- Hand knob that clamps the joints of a site lamp, worked with gloves on. Three per lamp, 150,000 a year.
- It turns an M6 x 35 bolt, whose hexagon head is 10 mm across flats and 4 mm high. 26 mm of the shank must stand out of the knob.
- It presses on a washer 12 mm across, which lies on a steel strip 22 mm wide. Fingers must get behind the knob without scraping the strip.
- Hand torque is 1.5 N m, which puts about 1,250 N in the bolt.
- Outdoors, with knocks.

Glass-filled nylon, PA6-GF30, is moulded over the bolt's head. The hexagon then carries the torque, and nothing can work loose.

The head sits 9 mm above the hub's face, which leaves 26 mm of shank outside. It bears on 58 mm² of nylon, so 1,250 N makes about 21 MPa, which this grade carries. The hub is about 14 mm across and keeps 1.4 mm of wall round the hexagon's corners.

Six lobes on a 40 mm circle give a gloved hand its hold: 1.5 N m is 75 N at the rim. The hub stands 4.5 mm below the lobes, which makes the finger room. Between hub and rim the knob is cored from below to a 2 mm shell, and its top is domed.

The model, in CadQuery:

```python
"""Knob."""

import math

import cadquery as cq

DRAFT = 1
BLEND = 0.5
KNOB_D, KNOB_H, KNOB_DOME_R, HUB_D, HUB_H = 40, 15, 55, 14.5, 4.5
LOBES, LOBE_ROOT_D, LOBE_R, SCALLOP_R, KNOB_EDGE_R = 6, 30, 3.5, 8.5, 1.2
KNOB_WALL = 2
BOLT_D = 6
BOLT_L = 35
BOLT_SUNK = 9


def knob_star(less):
    lobes = (
        cq.Sketch()
        .circle(KNOB_D / 2 - less)
        .parray(LOBE_ROOT_D / 2 + SCALLOP_R, 0, 360, LOBES)
        .circle(SCALLOP_R + less, mode="s")
        .reset()
        .vertices()
        .fillet(LOBE_R - less)
        .reset()
    )
    dome = cq.Workplane("YZ", origin=(0, 0, KNOB_H - KNOB_DOME_R)).sphere(KNOB_DOME_R - less)
    return (
        cq.Workplane("XY", origin=(0, 0, HUB_H))
        .placeSketch(lobes)
        .extrude(KNOB_H, taper=DRAFT)
        .intersect(dome)
        .faces("%SPHERE")
        .edges()
        .fillet(KNOB_EDGE_R - less / 4)
    )


def make_knob_bolt():
    head = cq.Workplane("XY").polygon(6, 10 / math.cos(math.pi / 6)).extrude(4)
    return cq.Workplane("XY").circle(BOLT_D / 2).extrude(-BOLT_L).union(head)


hub_top = KNOB_H - KNOB_WALL / 2
hub = (
    cq.Workplane("XY", origin=(0, 0, hub_top))
    .circle(HUB_D / 2)
    .extrude(-hub_top, taper=DRAFT)
)
knob = (
    knob_star(0)
    .cut(knob_star(KNOB_WALL))
    .union(hub)
    # where the hub meets the underside of the dome
    .edges(cq.selectors.NearestToPointSelector((0, 0, hub_top)))
    .fillet(BLEND)
    # the bolt's hexagon carries the torque
    .cut(make_knob_bolt().translate((0, 0, BOLT_SUNK)))
)

result = knob
```
